This is the middle section of a micro servo's case; it carries the motor, the sensor and the lower ends of three gear axes, and must pass a 23.4 × 12.9 mm frame opening. Heights count from its lower joint face, lengths from mid-case: covers meet it at 0 and 11 mm and are located by it in their 10.6 mm wide openings, which end at +10.8, the upper one also at −10.8; the lower cover also takes the motor in a 12.08 mm bore. A 12 mm motor at −5.075 and an 8.6 × 2.6 mm sensor at +5.5, with a 2.2 mm key 3.9 mm out at 240°, have their fronts at 5.3. Above that sensor sits a flanged 8 mm bearing (flange 9.2 × 0.6), top at 10.2, loaded with 140 N. Bushes 1.6 mm long and 2.53 mm across, for 2.5 mm seats, stand at −0.8 and −6.2, flanges resting at 10.2, with up to 150 N. Below them run wheels of 7.2 mm (6.05 to 6.75) and 9.3 mm (7.1 to 8.1); one of 8.8 mm (10.65 to 12.35) runs above, at −0.8. Four M1.4 screws pass at ±10.3, ±4.8. We need 5,000 a year.

The motor leaves 0.45 mm a side in the frame opening, so the wall must be thin, stiff and able to carry heat. I mill it from 6061-T6 and anodise it. Both broad faces swell to a 12.7 mm cylinder round a 12.03 mm motor bore, which leaves 0.33 mm of wall and a thin gap for epoxy. At the motor's end the wall is 0.41 mm, and 0.31 mm in the shallow grooves.

A 1.6 mm deck carries both bushes over their whole length. The bearing hangs by its flange in a 9.3 mm counterbore, in a bore milled 0.005 mm under its size, which anodising closes by another 0.008 mm. The bushes are 0.03 mm over their seats and swell the 1.05 mm wall beside that bore, so they go in first; their bores and the bearing's are then reamed back to size in one holding. Wells of 7.7 and 9.6 mm clear the two wheels and open downward, so the gears go in from below. Everything that places a gear from that side is cut in one holding, which keeps the centre distances true. A 0.5 mm spigot at each joint face, 0.02 mm clear a side, locates the covers. The upper one runs all round; the lower one runs only round the sensor's end, from mid-case on, and at the other end the motor centres the lower cover.

CAD program (FreeCAD, mm):

```python
"""Middle case. x counts from mid-case, z from the servo's base, 7.7 below the lower joint face."""

import math
import FreeCAD as App
import Part
from FreeCAD import Vector

LENGTH, WIDTH, CORNER_R = 23, 12, 1
LOW_SEAM = 7.7
HIGH_SEAM = 18.7
EDGE_BREAK = 0.1
GROOVES, GROOVE_LOW, GROOVE_PITCH, GROOVE_W, GROOVE_DEPTH, GROOVE_RUNOUT_R = 4, 9.25, 2.2, 1, 0.1, 4
GROOVE_MOTOR_END, GROOVE_OUTPUT_END, GROOVE_STEP = -7.9, 5.2, 1.9
BULGE_D, BULGE_BLEND_R = 12.7, 2.2  # both broad faces swell round the motor
SCREW_INSET = 1.2
SCREW_HOLE_D = 1.5
SCREW_X, SCREW_Y = LENGTH / 2 - SCREW_INSET, WIDTH / 2 - SCREW_INSET
MESHES = [(0.15, 10, 48, 4.275), (0.15, 11, 61, 5.4), (0.3, 8, 28, 5.4), (0.3, 9, 33, 6.3)]
CENTRES = [centres for *_, centres in MESHES]
OUTPUT_X = 5.5
MID_X = OUTPUT_X - CENTRES[3]
END_X = MID_X - CENTRES[2]
MOTOR_X = MID_X - CENTRES[0]
WALL, ROOM_CLIP, ROOM_R = 0.7, 2.7, 2.8
SPIGOT_H, SPIGOT_PLAY, SPIGOT_WALL, LEAD_IN = 0.5, 0.02, 0.6, 0.15
PRESS = 0.01
GLUE_GAP = 0.03
SPIGOT_TOP, SPIGOT_LOW = HIGH_SEAM + SPIGOT_H, LOW_SEAM - SPIGOT_H
DECK_LOW, DECK = 16.3, 17.9  # the two slow meshes run above the deck, the two fast ones under it
FIRST_WELL_D, FIRST_WELL_ROOF, PINION_WELL_D, SECOND_WELL_D = 7.7, 14.8, 2.8, 9.6
LOW_SPIGOT_X, LOW_SPIGOT_R = 0, 0.3
WIRE_ROOM_X, WIRE_ROOM_R = -1, 2.1
BUSH_D = 2.5
LOW_BEARING = (3, 8, 2.5)
LOW_FLANGE = (9.2, 0.6)
FLANGE_SEAT_D = 9.3
LOW_SEAT_D = LOW_BEARING[1] - PRESS / 2
MOTOR_D = 12
MOTOR_FACE = 13
POT_D, POT_H, POT_TOP, POT_PLAY = 8.6, 2.6, 13, 0.1
POT_KEY_D, POT_KEY_R, POT_KEY_ANGLE = 2.2, 3.9, 240
POT_KEY = (OUTPUT_X + POT_KEY_R * math.cos(math.radians(POT_KEY_ANGLE)), POT_KEY_R * math.sin(math.radians(POT_KEY_ANGLE)))
WIRE_ROOM_TOP = POT_TOP - POT_H
ARC_MID = 1 - math.sqrt(0.5)  # inset of a square corner's arc at its middle, per radius


def profile(steps):
    """A closed face in XY. A step of one point is a line to it, one of two points an arc through the first."""
    edges, here = [], Vector(*steps[-1][-1])
    for step in steps:
        points = [here] + [Vector(*p) for p in step]
        curve = Part.Arc(*points) if len(points) == 3 else Part.LineSegment(*points)
        edges.append(curve.toShape())
        here = points[-1]
    return Part.Face(Part.Wire(edges))


def prism(face, low, high):
    return face.translated(Vector(0, 0, low)).extrude(Vector(0, 0, high - low))


def edges_at(shape, z):
    return [e for e in shape.Edges if abs(e.CenterOfMass.z - z) < 1e-4]


def bore(x, y, d, low, high, mouth=None, lead_in=LEAD_IN):
    """The room of a round seat about z, with a lead-in at its "low" or "high" mouth."""
    r, a, b = d / 2, lead_in * (mouth == "low"), lead_in * (mouth == "high")
    room = Part.makeCylinder(r, high - b - low - a, Vector(x, y, low + a))
    if a:
        room = room.fuse(Part.makeCone(r + a, r, a, Vector(x, y, low)))
    if b:
        room = room.fuse(Part.makeCone(r, r + b, b, Vector(x, y, high - b)))
    return room


def bulged_outline():
    x, y, r = LENGTH / 2, WIDTH / 2, CORNER_R
    # Centre of a blend, from the motor's axis
    reach = BULGE_D / 2 + BULGE_BLEND_R
    blend_y = y + BULGE_BLEND_R
    blend_x = math.sqrt(reach**2 - blend_y**2)
    half = math.asin(blend_x / reach) / 2
    mid_x, mid_y = blend_x - BULGE_BLEND_R * math.sin(half), blend_y - BULGE_BLEND_R * math.cos(half)
    end_x, end_y = blend_x * BULGE_D / 2 / reach, blend_y * BULGE_D / 2 / reach
    steps = []
    for s in (1, -1):
        steps += [
            [(s * (x - r * ARC_MID), s * (y - r * ARC_MID)), (s * (x - r), s * y)],
            [(MOTOR_X + s * blend_x, s * y)],
            [(MOTOR_X + s * mid_x, s * mid_y), (MOTOR_X + s * end_x, s * end_y)],
            [(MOTOR_X, s * BULGE_D / 2), (MOTOR_X - s * end_x, s * end_y)],
            [(MOTOR_X - s * mid_x, s * mid_y), (MOTOR_X - s * blend_x, s * y)],
            [(-s * (x - r), s * y)],
            [(-s * (x - r * ARC_MID), s * (y - r * ARC_MID)), (-s * x, s * (y - r))],
            [(-s * x, -s * (y - r))],
        ]
    return profile(steps)


def room_outline(inset=0.0, start=None, start_r=ROOM_R):
    """The room inside the walls, its corners clipped for the screws; from x = start on, if that is given."""
    x, y = LENGTH / 2 - WALL - inset, WIDTH / 2 - WALL - inset
    clip = ROOM_CLIP - inset * (2 - math.sqrt(2))
    end = [(x - clip, -y), (x, clip - y), (x, y - clip), (x - clip, y)]
    other = [(-a, -b) for a, b in end] if start is None else [(start, y), (start, -y)]
    corners = [Vector(*p) for p in end + other]
    radii = [ROOM_R - inset] * len(end) + [ROOM_R - inset if start is None else start_r] * len(other)
    steps = []
    for i, (p, r) in enumerate(zip(corners, radii)):
        u = (corners[i - 1] - p).normalize()
        v = (corners[(i + 1) % len(corners)] - p).normalize()
        half = u.getAngle(v) / 2
        run = r / math.tan(half)
        first, last = p + u * run, p + v * run
        mid = p + (u + v).normalize() * (r / math.sin(half) - r)
        steps += [[(first.x, first.y)], [(mid.x, mid.y), (last.x, last.y)]]
    return profile(steps)


def groove_places():
    """Lower edge of each groove, the x at which it runs out on the broad faces, and the end that it wraps round."""
    lows = [GROOVE_LOW + k * GROOVE_PITCH for k in range(GROOVES)]
    return [(z, GROOVE_MOTOR_END, -1) for z in lows] + [(z, GROOVE_OUTPUT_END - k * GROOVE_STEP, 1) for k, z in enumerate(lows)]


GROOVE_RUNOUT = math.sqrt(GROOVE_DEPTH * (2 * GROOVE_RUNOUT_R - GROOVE_DEPTH))


def groove_outline(start, end):
    deep, x, y = start + end * GROOVE_RUNOUT, end * (LENGTH / 2 - GROOVE_DEPTH), WIDTH / 2 - GROOVE_DEPTH
    r = CORNER_R - GROOVE_DEPTH
    half = math.asin(GROOVE_RUNOUT / GROOVE_RUNOUT_R) / 2
    mid_x = deep - end * GROOVE_RUNOUT_R * math.sin(half)
    mid_y = y + GROOVE_RUNOUT_R * (1 - math.cos(half))
    return profile([
        [(x - end * r, y)],
        [(x - end * r * ARC_MID, y - r * ARC_MID), (x, y - r)],
        [(x, r - y)],
        [(x - end * r * ARC_MID, r * ARC_MID - y), (x - end * r, -y)],
        [(deep, -y)],
        [(mid_x, -mid_y), (start, -WIDTH / 2)],
        [(start, -WIDTH)],
        [(end * LENGTH, -WIDTH)],
        [(end * LENGTH, WIDTH)],
        [(start, WIDTH)],
        [(start, WIDTH / 2)],
        [(mid_x, mid_y), (deep, y)],
    ])


def low_spigot_outline():
    return room_outline(SPIGOT_PLAY, LOW_SPIGOT_X, LOW_SPIGOT_R)


def wire_room_outline():
    return room_outline(SPIGOT_WALL, WIRE_ROOM_X, WIRE_ROOM_R)


body, spigot, low_spigot = bulged_outline(), room_outline(SPIGOT_PLAY), low_spigot_outline()
deck, wire_room = room_outline(SPIGOT_WALL), wire_room_outline()
case = prism(body, LOW_SEAM, HIGH_SEAM)
for z, start, end in groove_places():
    case = case.cut(prism(groove_outline(start, end), z, z + GROOVE_W))

# Two spigots locate the covers
case = case.fuse(prism(spigot, HIGH_SEAM, SPIGOT_TOP))
case = case.fuse(prism(low_spigot, SPIGOT_LOW, LOW_SEAM)).removeSplitter()
case = case.makeChamfer(LEAD_IN, edges_at(case, SPIGOT_TOP) + edges_at(case, SPIGOT_LOW))

rooms = [
    # The deck, with the seats of the low bearing and of two bushes
    prism(deck, DECK, SPIGOT_TOP),
    bore(OUTPUT_X, 0, FLANGE_SEAT_D, DECK - LOW_FLANGE[1], DECK),
    bore(OUTPUT_X, 0, LOW_SEAT_D, POT_TOP, DECK - LOW_FLANGE[1], "high"),
    bore(MID_X, 0, BUSH_D, DECK_LOW, DECK, "high", EDGE_BREAK),
    bore(END_X, 0, BUSH_D, DECK_LOW, DECK, "high", EDGE_BREAK),
    # From below: motor bore, wells of the first and second gear, wire room and the potentiometer's keyed pocket
    bore(MOTOR_X, 0, MOTOR_D + GLUE_GAP, LOW_SEAM, MOTOR_FACE, "low", EDGE_BREAK),
    bore(END_X, 0, SECOND_WELL_D, MOTOR_FACE, DECK_LOW),
    bore(MID_X, 0, FIRST_WELL_D, SPIGOT_LOW, FIRST_WELL_ROOF),
    bore(MID_X, 0, PINION_WELL_D, FIRST_WELL_ROOF, DECK_LOW),
    prism(wire_room, SPIGOT_LOW, WIRE_ROOM_TOP),
    bore(OUTPUT_X, 0, POT_D + POT_PLAY, WIRE_ROOM_TOP, POT_TOP),
    bore(*POT_KEY, POT_KEY_D + POT_PLAY, WIRE_ROOM_TOP, POT_TOP),
]
for x in (-SCREW_X, SCREW_X):
    for y in (-SCREW_Y, SCREW_Y):
        rooms.append(bore(x, y, SCREW_HOLE_D, LOW_SEAM, HIGH_SEAM))
for room in rooms:
    case = case.cut(room)

result = case.removeSplitter()
Part.show(result)
```
